Medicine boxes, round, 40 mm across, 16 mm high and up to 0.1 kg, drop through a slot, are laid flat by a ramp and must slide out onto a tray. You design the surface they slide on.

Take the tray's hinge as zero, y to the rear, z up. The tray's face is at z = 7 and reaches back to y = 6. The slot's rear edge is at y = 102, in a plate whose underside is at z = 90. Two side cheeks are 74 mm apart inside; their ledges will be made to follow your underside.

Boxes are card or plastic, with friction up to 0.5. They must not catch on the way and should arrive nearly level. Clean indoor air, a few boxes a day, one piece.

A box needs a steep start and a flat finish. The floor falls at 37 degrees, where tan 37 = 0.75 beats a friction of 0.5, and then runs out at 20 degrees. Boxes above 0.36 friction slow on the run-out, so it is only 16 mm long, measured to the middle of the knee.

The knee has a 60 mm radius. A sharp corner could catch the box's leading edge.

The nose is at y = 5, z = 9, so the box steps down 2 mm onto the tray and meets no edge. The rear end is at y = 104, just behind the slot, and about 12 mm below the plate.

It is 1.5 mm ABS sheet, a plain rectangle scored with a knife and snapped, then bent hot over a form, which is quick for one piece. It is not cut on the laser, where ABS melts and its fumes contain hydrogen cyanide. The width of 73.6 mm leaves 0.2 mm at each cheek. The ledges carry both long edges, where it can be glued.

The part in FreeCAD (millimetres):

```python
"""Chute floor. Bent hot at its knee, so that a box runs out flat onto the tray.

Drawn with the nose at the origin and the run-out level along y. In place, the rear is tipped up by 20 degrees and the nose stands at y = 5, z = 9 from the hinge.
"""

import math
import FreeCAD as App
import Part
from FreeCAD import Vector

CHEEK_IN = 37
CHUTE_NOSE, CHUTE_KNEE, CHUTE_RUN, CHUTE_T = (5, 9), 20, 104, 1.5
RUN_OUT, CHUTE_SLOPE, KNEE_R = 20, 37, 60


def sin(a):
    return math.sin(math.radians(a))


def cos(a):
    return math.cos(math.radians(a))


def tan(a):
    return math.tan(math.radians(a))


CHUTE_W, CHUTE_BEND = 2 * CHEEK_IN - 0.4, CHUTE_SLOPE - RUN_OUT
RUN_OUT_L, SLOPE_L = (CHUTE_KNEE - CHUTE_NOSE[0]) / cos(RUN_OUT), (CHUTE_RUN - CHUTE_KNEE) / cos(CHUTE_SLOPE)


def chute_band(x, depths):
    """A strip that follows the chute between two depths under its face, drawn across the chute at x."""
    bend_y = RUN_OUT_L - KNEE_R * tan(CHUTE_BEND / 2)  # the bend's axis is at z = KNEE_R
    over, under = ([Vector(x, 0, -d)]
                   + [Vector(x, bend_y + (KNEE_R + d) * sin(a), KNEE_R - (KNEE_R + d) * cos(a))
                      for a in (0, CHUTE_BEND / 2, CHUTE_BEND)]
                   + [Vector(x, RUN_OUT_L + SLOPE_L * cos(CHUTE_BEND) + d * sin(CHUTE_BEND),
                             SLOPE_L * sin(CHUTE_BEND) - d * cos(CHUTE_BEND))] for d in depths)
    edges = []
    for first, start, middle, end, last, across in (over + under[-1:], under[::-1] + over[:1]):
        edges += [Part.LineSegment(first, start).toShape(),
                  Part.Arc(start, middle, end).toShape(),
                  Part.LineSegment(end, last).toShape(),
                  Part.LineSegment(last, across).toShape()]
    return Part.Face(Part.Wire(edges))


floor = chute_band(-CHUTE_W / 2, (0, CHUTE_T)).extrude(Vector(CHUTE_W, 0, 0))

result = floor
Part.show(result)
```
